The hub couples a floating friction disc to a motor shaft and passes up to 5.4 N m when the brake slips. Stations run from a shaft shoulder, 22 across, toward the brake.

- Shaft seat 19.97 across, with a 6 mm key from 1 to 11 whose top is at radius 12.5.
- A circlip, 1.2 thick and 27 over its lugs, bears from 11.9 on.
- A fixed plate with a 41 bore, from 9.5 to 11.9. The hub turns inside it.
- The disc's 3 mm web, from 12.2 to 15.2. Its bore will be cut to match your part, with 0.06 of play at each driving face.
- The brake's armature, which does not turn, from 15.5 on.

The disc is lowered over the hub blind. Temperatures reach 120 °C. Quantity: 30,000 a year.

The awkward point is that the disc lies beyond the circlip. I sink the clip into a recess, 29 across and 2.7 deep, and let the toothed rim run on past it to 14.5. It then reaches 2.3 mm into the web and still clears the armature by 1 mm.

Sixteen teeth, 34 across at the root and 37.6 at the tip, pass the 41 bore with 1.7 to spare. At 5.4 N m each carries 5.4 / (0.0179 × 16) = 19 N, so the short engagement is enough. A chamfer on their ends finds the disc.

Sintered steel suits this: the press forms teeth, recess and keyway together, and only the 20 H7 bore is ground. Sintered rings dislike hoop tension, so the hub slides on with 0.03 of play and is held by key, circlip and retaining compound. The keyway clears the key's top by 0.3.

CAD program (CadQuery, mm):

```python
"""Brake hub. It slides on to the shaft and its key over retaining compound, so the sintered ring bears no hoop stress.

The face on the shaft's shoulder is z = 14.5 and the recessed end, toward the brake, is z = 0: a station is 14.5 - z."""

import math
import cadquery as cq

KEY_W = 6
HUB_L = 14.5
HUB_BORE = 20
HUB_KEYWAY = 2.8
HUB_LEAD_IN = 0.5
HUB_RECESS_D = 29
HUB_RECESS = 2.7
TEETH = 16
SPLINE_ROOT = 34
SPLINE_TIP = 37.6


def tan(degrees):
    return math.tan(math.radians(degrees))


def polar(radius, degrees):
    return radius * math.cos(math.radians(degrees)), radius * math.sin(math.radians(degrees))


def spline():
    """Straight-flanked teeth."""
    pitch = 360 / TEETH
    foot, head = SPLINE_ROOT / 2, SPLINE_TIP / 2
    tooth = [(foot, -0.32), (head, -0.17), (head, 0.17), (foot, 0.32)]
    points = [polar(radius, pitch * (k + turn)) for k in range(TEETH) for radius, turn in tooth]
    return cq.Sketch().polygon(points + points[:1]).vertices().fillet(0.4)


def hub_bore(d):
    keyway = (  # DIN 6885 keyway
        cq.Workplane("XY")
        .center(HUB_BORE / 2, 0)
        .rect(2 * HUB_KEYWAY, KEY_W + 0.04)
        .extrude(HUB_L)
        .edges("|Z")
        .fillet(0.25)
    )
    return cq.Workplane("XY").circle(d / 2).extrude(HUB_L).union(keyway)


def hub_lead_in():
    """A chamfer on the teeth finds the disc; it ends in a flat, for the punch's sake. The recess takes the circlip."""
    land, recess = SPLINE_TIP / 2 - 0.25, HUB_RECESS_D / 2
    points = [
        (0, HUB_RECESS),
        (recess, HUB_RECESS),
        (recess + HUB_RECESS * tan(8), 0),
        (land - HUB_LEAD_IN / tan(35), 0),
        (land, HUB_LEAD_IN),
        (SPLINE_TIP, HUB_LEAD_IN),
        (SPLINE_TIP, HUB_L),
        (0, HUB_L),
    ]
    half_section = (
        cq.Sketch()
        .polygon(points + points[:1])
        .vertices(cq.selectors.NearestToPointSelector((recess, HUB_RECESS, 0)))
        .fillet(0.3)
    )
    return cq.Workplane("XZ").placeSketch(half_section).revolve(360, (0, 0, 0), (0, 1, 0))


hub = (
    cq.Workplane("XY")
    .placeSketch(spline())
    .extrude(HUB_L)
    .intersect(hub_lead_in())
    .cut(hub_bore(HUB_BORE))
)

result = hub
```
